A drone's landing leg has two facing side plates; design one, and its partner will be the mirror image. Datum: the axis of the 25 mm arm tube at the middle of the leg's head, x outward, z up.

The plates grip the tube through clamps at x ±20 mm, with M3 screws 16 mm above and below the axis. Clamp faces lie 15 mm from the axis, and each has a locating rib, 7.5 x 20 mm and 1.4 mm high. Spacers of 5 mm diameter with M2.5 screws join the plates at (25, -135), (50, -195), (86, -280) and (120, -360). They are 22.5, 18.9, 13.8 and 9.0 mm long. All screws lie level. A rubber heel wraps the tip.

Landing puts 300 N straight up at x 124, z -380, shared by both plates. The camera needs everything inboard of x -50 kept clear. Light and for outdoor use; 4,500 a year.

The spacers' lengths make the plates lean together by 0.03 mm per millimetre, so a level screw meets each plate 1.7 degrees out of square. I spot face every seat: 7 mm across for the clamp screws, and 5.4 mm on both faces for the spacers.

The plate is a truss milled from 7075-T6 sheet, with rails 4.5 to 5 mm wide, 7 mm rungs at the upper three spacers and a diagonal above the knee. At the knee its 150 N share acts 122 mm out. The rails there are about 43 mm apart and carry some 45 MPa, with local bending on top.

Sideways buckling sets the thickness. At 2.5 mm I estimate that the leg buckles at 650 N; at 2 mm it could fall to about half that, hardly above the 300 N load.

The head is 54 mm wide and stays within the inboard limit. Two 8 x 22 mm slots in it take the clamps' ribs.

The model, in CadQuery:

```python
"""Leg plate, for the leg's -y side. It lies flat here: x runs outward as in the leg, y up the plate,
and z from the inner face, 15 mm from the tube's axis, to the outer face on top."""

import math
import cadquery as cq

LEG_T = 2.5                       # a leg then buckles at over twice the landing load
ROUTED_R = 2                      # corners of routed outlines
M3_HOLE, M25_HOLE = 3.4, 2.9
CLAMP_H = 15
CLAMP_W = 8
CLAMP_PITCH = 32
KEY_L = 20
KEY_SLOT = (CLAMP_W, KEY_L + 2)
LEG_CLAMP_PITCH = 40
LEG_TAPER = 0.03                  # each side plate leans in by this much a millimetre
LEG_LEAN = math.degrees(math.atan(LEG_TAPER))
HEAD_HALF, HEAD_TOP = 27, 21.5
LEG_INNER = [(-HEAD_HALF, HEAD_TOP), (-HEAD_HALF, -18), (-25, -80), (118, -373)]
LEG_OUTER = [(HEAD_HALF, HEAD_TOP), (28, -18), (26, -76), (131.5, -367)]
LEG_TIP_R, RAIL, RUNG = 6, 5, 7
HEAD_WINDOW = (23, 28)
THIGH_WINDOWS = [[(-22, -22), (-7.5, -22), (16, -76.5), (-20, -76.5)], [(-2.5, -22), (23, -22), (21, -77)]]
SHIN_TOP, SHIN_BOTTOM = -82, -344
CALF_Z, SHIN_Z = -135, -195
ANKLE_Z, FOOT_Z = -280, -360
CLAMP_SEAT, SPACER_SEAT = (7, 0.7), (5.4, 0.3)    # diameter and depth of spot faces, square to the level screws


def rounded(points, radius):
    return cq.Workplane("XY").polyline(points).close().extrude(LEG_T).edges("|Z").fillet(radius)


def shin_edges(z):
    """Inner and outer edge of the leg below its knee."""
    return [x0 + (x1 - x0) * (z - z0) / (z1 - z0) for (x0, z0), (x1, z1) in (LEG_INNER[-2:], LEG_OUTER[-2:])]


def shin_middle(z):
    return (round(sum(shin_edges(z)) / 2), z)


SPACERS = {"Calf": CALF_Z, "Shin": SHIN_Z, "Ankle": ANKLE_Z, "Foot": FOOT_Z}
SPACER_SPOTS = [shin_middle(z) for z in SPACERS.values()]
RUNGS = (CALF_Z, SHIN_Z, ANKLE_Z)
SHIN_BAYS = list(zip((SHIN_TOP, *(z - RUNG / 2 for z in RUNGS)), (*(z + RUNG / 2 for z in RUNGS), SHIN_BOTTOM)))
LEG_CLAMP_X = (-LEG_CLAMP_PITCH / 2, LEG_CLAMP_PITCH / 2)
LEG_SCREW_SPOTS = [(x, k * CLAMP_PITCH / 2 - CLAMP_H / 2 * LEG_TAPER) for x in LEG_CLAMP_X for k in (1, -1)]


def on_plate(x, z):
    """Where a level screw at height z passes through a leaning side plate."""
    return (x, z / math.cos(math.radians(LEG_LEAN)) + (CLAMP_H + LEG_T / 2) * LEG_TAPER)


def outer_seat(z, seat):
    """How far the seat of a head or nut stands from the leg's middle at height z."""
    return (CLAMP_H + LEG_T) / math.cos(math.radians(LEG_LEAN)) + z * LEG_TAPER - seat[1]


def spacer_length(z):
    return round(2 * (CLAMP_H + z * LEG_TAPER + SPACER_SEAT[1]), 1)


def facing(side, x, y, z):
    """In a leg, with its z axis pointing out to that side."""
    return cq.Location((x, side * y, z), (1, 0, 0), -side * 90)


# from the leg's frame to the plate's
LEG_TO_PLATE = cq.Location((0, 0, 0), (1, 0, 0), -90) * cq.Location((0, CLAMP_H, 0), (1, 0, 0), -LEG_LEAN)


def leg_seats():
    """Diameter and place, on the plate, of the spot faces under heads and nuts, and of those that take the spacers' ends."""
    outer = [(seat[0], facing(-1, x, outer_seat(z, seat), z)) for seat, spots in ((CLAMP_SEAT, LEG_SCREW_SPOTS), (SPACER_SEAT, SPACER_SPOTS)) for x, z in spots]
    inner = [(SPACER_SEAT[0], facing(1, x, -spacer_length(z) / 2, z)) for x, z in SPACER_SPOTS]
    return [[(d, LEG_TO_PLATE * at) for d, at in seats] for seats in (outer, inner)]


def leg_blank():
    return (
        cq.Workplane("XY")
        .polyline(LEG_INNER + LEG_OUTER[::-1])
        .close()
        .extrude(LEG_T)
        .edges("|Z")
        .filter(lambda e: e.Center().y < FOOT_Z)
        .fillet(LEG_TIP_R)
        .edges("|Z")
        .filter(lambda e: e.Center().y > SHIN_Z)
        .fillet(2 * ROUTED_R)
    )


plate = leg_blank()
plate = plate.cut(cq.Workplane("XY").rect(*HEAD_WINDOW).extrude(LEG_T).edges("|Z").fillet(2 * ROUTED_R))
for x in LEG_CLAMP_X:
    plate = plate.cut(cq.Workplane("XY").center(x, 0).rect(*KEY_SLOT).extrude(LEG_T).edges("|Z").fillet(ROUTED_R))
for window in THIGH_WINDOWS:
    plate = plate.cut(rounded(window, ROUTED_R))
for top, bottom in SHIN_BAYS:
    (a, b), (c, d) = shin_edges(top), shin_edges(bottom)
    plate = plate.cut(rounded([(a + RAIL, top), (c + RAIL, bottom), (d - RAIL, bottom), (b - RAIL, top)], ROUTED_R))

for diameter, spots in ((M3_HOLE, LEG_SCREW_SPOTS), (M25_HOLE, SPACER_SPOTS)):
    holes = cq.Workplane("XY").pushPoints([on_plate(*p) for p in spots]).circle(diameter / 2).extrude(LEG_T)
    plate = plate.cut(holes)

for seats in leg_seats():
    for d, at in seats:
        plate = plate.cut(cq.Workplane(cq.Plane(at)).circle(d / 2).extrude(LEG_T))

result = plate
```
